- Guides the carriage of a small motor-driven slide and holds the slide's two end pieces. Length 166 mm. Heights are from the underside, lengths from the motor end.
- Carriage foot: 35.5 long, 23.9 wide, from 2 to 7.5 high. It slides dry on two runners, each 2.6 wide, along its edges; between them it is open up to 5.2. Above the foot is a neck 12.4 wide, then a 22 wide shelf from 10 up.
- End pieces: 23.9 wide plugs up to 7.6 high, resting on a flat 4 above the underside. Their upright webs reach 8.85 each side of centre. Each takes two M2.5 screws, 5 from the rail's end and 5 either side of centre, reaching 3.5 below that flat.
- Host base: M4 low-head screws (head 2.8 high) at 30, 90 and 150.
- Lead screw: 5 in diameter, its axis 14 up on the centre line, straight above the M4 screws.
- Load: 40 N across in any direction, applied 22 up.
- 5,000 a year.

The section is constant and the carriage needs long straight tracks, so this is an extrusion in 6063-T6, sawn, drilled and tapped.

The channel is 24.2 mm wide inside, which leaves the foot 0.15 mm a side. The lips' undersides are at 7.8 mm, 0.3 mm above the foot. Their opening of 18 mm passes the neck and the end pieces' webs.

A side load at the top rolls the carriage and puts about 32 N on one lip. The lip is 1.2 mm thick and overhangs 3.1 mm, so over 35.5 mm it sees 32 x 3.1 / 8.5 = 12 MPa.

The floor is 2 mm under the runners and rises to a 4 mm ridge between them. The ridge seats the end pieces and gives their M2.5 screws a full 3.5 mm of thread. It also takes counterbores 8 mm wide and 2.9 mm deep, so the M4 heads stay below the carriage.

CAD program (CadQuery, mm):

```python
"""Motor rail."""

import cadquery as cq

RAIL_W, RAIL_H = 27, 9
RAIL_WALL, RAIL_FOOT_CHAMFER = 1.4, 1.5
RAIL_EDGE_R, RAIL_R = 0.8, 0.4
LIP_GAP, LIP_T = 18, 1.2
RIDGE_Z = 4
RIDGE_W, RIDGE_FOOT_W, TRACK_Z = 16.4, 17.6, 2
CHANNEL_W, LIP_Z = RAIL_W - 2 * RAIL_WALL, RAIL_H - LIP_T
MOTOR_RAIL_L, MOTOR_RAIL_FIRST = 166, 30
RAIL_PITCH, RAIL_HOLES = 60, 3
RAIL_HOLE_D, RAIL_BORE_D, RAIL_BORE_Z = 4.5, 8, 1.1  # for M4 low head screws, DIN 7984; a straight key reaches them once the lead screw is drawn, a ball-end one at any time
NOSE_SCREW_X, NOSE_SCREW_Y = 5, 5  # two from above in each end piece's plug; their heads pass beside the lead screw
BUTTON_SCREW = (2.5, 6, 4.7, 1.4, 1.5)


def both_sides(half):
    """A symmetric outline from its right half."""
    return [*half, *[(-p[0], *p[1:]) for p in reversed(half)]]


RAIL_OUTLINE = both_sides([
    (RAIL_W / 2 - RAIL_FOOT_CHAMFER, 0, RAIL_EDGE_R), (RAIL_W / 2, RAIL_FOOT_CHAMFER, RAIL_EDGE_R), (RAIL_W / 2, RAIL_H, RAIL_EDGE_R),
    (LIP_GAP / 2, RAIL_H, RAIL_R), (LIP_GAP / 2, LIP_Z, RAIL_R), (CHANNEL_W / 2, LIP_Z, RAIL_R), (CHANNEL_W / 2, TRACK_Z, RAIL_R),
    (RIDGE_FOOT_W / 2, TRACK_Z, RAIL_R), (RIDGE_W / 2, RIDGE_Z, RAIL_R)])


def rail_body(length):
    body = cq.Workplane("YZ").polyline([p[:2] for p in RAIL_OUTLINE]).close().extrude(length)
    for y, z, radius in RAIL_OUTLINE:
        body = body.edges(cq.selectors.NearestToPointSelector((length / 2, y, z))).fillet(radius)
    return body


def nose_screws(x):
    return [(x, -NOSE_SCREW_Y), (x, NOSE_SCREW_Y)]


def rail_threads(length):
    """Where a rail is tapped for the end pieces' screws."""
    return nose_screws(NOSE_SCREW_X) + nose_screws(length - NOSE_SCREW_X)


length = MOTOR_RAIL_L
first_hole = MOTOR_RAIL_FIRST

result = (
    rail_body(length)
    .copyWorkplane(cq.Workplane("XY", origin=(0, 0, RIDGE_Z)))
    .pushPoints([(first_hole + k * RAIL_PITCH, 0) for k in range(RAIL_HOLES)])
    .cboreHole(RAIL_HOLE_D, RAIL_BORE_D, RIDGE_Z - RAIL_BORE_Z)
    .pushPoints(rail_threads(length))
    .hole(BUTTON_SCREW[0])
)
```
